At the back of a robot, two brass strips meet the contacts of a charging dock. This part holds them and slides inward by 5 mm when pushed. Depths are measured inward from the outside of the rear cover.
- Cover opening: 98 mm wide, from 55 to 159 mm above the floor.
- Strips: 26 mm high, 1.5 thick, centred 90 and 142 mm up. Each is a clip, 93 mm wide inside, whose inner face bows out to 5.7 mm beyond the cover. Its legs have an M3 screw at a depth of 8 mm. They need support along their whole length, and insulation for 30 V and 10 A.
- Two guide pins, 30 mm to each side of centre and 116 up, end in a shoulder at a depth of 14 mm and an M5 thread 9.5 long.
- Round each pin a return spring, 9 mm across, bears on the back of this part. A fixed guide block has a collar round each spring, 19 mm across, whose face at a depth of 19 mm ends the stroke.
- A slotted switch, 10 to 17 mm above a pin's axis, has its mouth at a depth of 25 mm. It must trip within the stroke.
- 200 a year; visible.

The part insulates, backs two curved strips and carries threads from three sides. A mould for that needs slides, so at 200 a year I print it in PA12 and paint it.

It is a plate of 96 × 102 mm, which leaves 1 mm all round in the opening, and 14 mm thick to meet the pins' shoulders. Two bowed lands fill the strips from behind, so a dock contact can't dent them. The sides are cut back by 1.5 mm at the legs, and the strips end flush with the plate. Between the strips stay 25 mm of nylon.

Holes of 6 mm, 11 deep, take threaded inserts for the pins, and 4 mm holes in the sides take those for the strips. A 40 mm wide pocket in the back saves material and leaves a 3 mm face.

Over each pin stands a 2 mm flag, 10 mm long. At rest it ends 1 mm short of the switch and enters it early in the stroke.

The model, in FreeCAD:

```python
"""Dock carrier. z is the height above the floor and x = 0 the centre; the rear cover's outside is at y = -240, and depth runs toward +y."""

import math
import FreeCAD as App
import Part
from FreeCAD import Vector

WALL = 3
BASE = dict(back=240)
DOCK_W, DOCK_Z0, DOCK_Z1, DOCK_T = 96, 56, 158, 14
CONTACT_H, CONTACT_Z, CONTACT_T, CONTACT_BOW, CONTACT_SCREW_Y = 26, (90, 142), 1.5, 12, -8  # the bow is in degrees each way
RETURN_SPRING = dict(fitted_length=17)
BLOCK_TOP = 10
SWITCH_FORK = 6
DOCK_PIN_X = 30
DOCK_PIN_Z, DOCK_BLOCK_Y = sum(CONTACT_Z) / 2, DOCK_T + RETURN_SPRING["fitted_length"] - BASE["back"]
X, Y, Z = Vector(1, 0, 0), Vector(0, 1, 0), Vector(0, 0, 1)
SIDES = (-1, 1)


def sin(angle):
    return math.sin(math.radians(angle))


def cos(angle):
    return math.cos(math.radians(angle))


def at(x, y, z):
    """A place whose y points outward, toward the rear."""
    return App.Placement(Vector(x, y, z), App.Rotation(Z, 180))


def room(x=(-999, 999), y=(-999, 999), z=(-999, 1999)):
    """The box between these limits."""
    return Part.makeBox(x[1] - x[0], y[1] - y[0], z[1] - z[0], Vector(x[0], y[0], z[0]))


def rounded_block(width, height, radius, y):
    """A block at the dock's middle height, with its four edges along y rounded."""
    middle = (DOCK_Z0 + DOCK_Z1) / 2
    block = room((-width / 2, width / 2), y, (middle - height / 2, middle + height / 2))
    return block.makeFillet(radius, [e for e in block.Edges if e.BoundBox.YLength > 1])


DOCK_BLOCKS = [at(s * DOCK_PIN_X, DOCK_BLOCK_Y, DOCK_PIN_Z) for s in SIDES]


def pin_seat(piece, block):
    """What a sprung piece has in front of a guide block: a hole for the pin's insert, and the flag for the switch."""
    face = RETURN_SPRING["fitted_length"]
    flag = room((-1, 1), (SWITCH_FORK + 1, face + 1), (BLOCK_TOP + 1, BLOCK_TOP + 8))
    hole = Part.makeCylinder(6 / 2, 11, Vector(0, face, 0), Y)
    piece = piece.fuse(flag.transformed(block.toMatrix()))
    return piece.cut(hole.transformed(block.toMatrix()))


def contact_section():
    """The section of a charging strip's seat; y points outward from the carrier's face."""
    half, flat = DOCK_W / 2 - CONTACT_T, 4
    bow = (half - flat * cos(CONTACT_BOW) - CONTACT_T * (1 - sin(CONTACT_BOW))) / sin(CONTACT_BOW)
    turn = 90 - CONTACT_BOW
    centre = Vector(half - CONTACT_T, -1, 0)
    start = Vector(half, -1, 0)
    middle = centre + Vector(CONTACT_T * cos(turn / 2), CONTACT_T * sin(turn / 2), 0)
    end = centre + Vector(CONTACT_T * cos(turn), CONTACT_T * sin(turn), 0)
    shoulder = end + Vector(-flat * cos(CONTACT_BOW), flat * sin(CONTACT_BOW), 0)
    crown = Vector(0, shoulder.y + bow * (1 - cos(CONTACT_BOW)), 0)
    foot = Vector(half, -DOCK_T, 0)

    def other(p):
        return Vector(-p.x, p.y, p.z)

    edges = [
        Part.makeLine(foot, start),
        Part.Arc(start, middle, end).toShape(),
        Part.makeLine(end, shoulder),
        Part.Arc(shoulder, crown, other(shoulder)).toShape(),
        Part.makeLine(other(shoulder), other(end)),
        Part.Arc(other(end), other(middle), other(start)).toShape(),
        Part.makeLine(other(start), other(foot)),
        Part.makeLine(other(foot), foot),
    ]
    return Part.Face(Part.Wire(edges))


CONTACTS = [at(0, -BASE["back"], z) for z in CONTACT_Z]

carrier = rounded_block(DOCK_W, DOCK_Z1 - DOCK_Z0, 2.5, (-BASE["back"], DOCK_T - BASE["back"]))
for place in CONTACTS:
    reach = CONTACT_H / 2 + 0.3
    band = room(y=(-DOCK_T - 1, 9), z=(-reach, reach))
    seat = contact_section().translated(Vector(0, 0, -reach)).extrude(Vector(0, 0, 2 * reach))
    for s in SIDES:
        seat = seat.cut(Part.makeCylinder(4 / 2, 10, Vector(s * DOCK_W / 2, CONTACT_SCREW_Y, 0), X * -s))
    carrier = carrier.cut(band.transformed(place.toMatrix()))
    carrier = carrier.fuse(seat.transformed(place.toMatrix())).removeSplitter()
carrier = carrier.cut(rounded_block(40, DOCK_Z1 - DOCK_Z0 - 8, 4, (WALL - BASE["back"], DOCK_T - BASE["back"])))
for block in DOCK_BLOCKS:
    carrier = pin_seat(carrier, block)

result = carrier.removeSplitter()
Part.show(result)
```
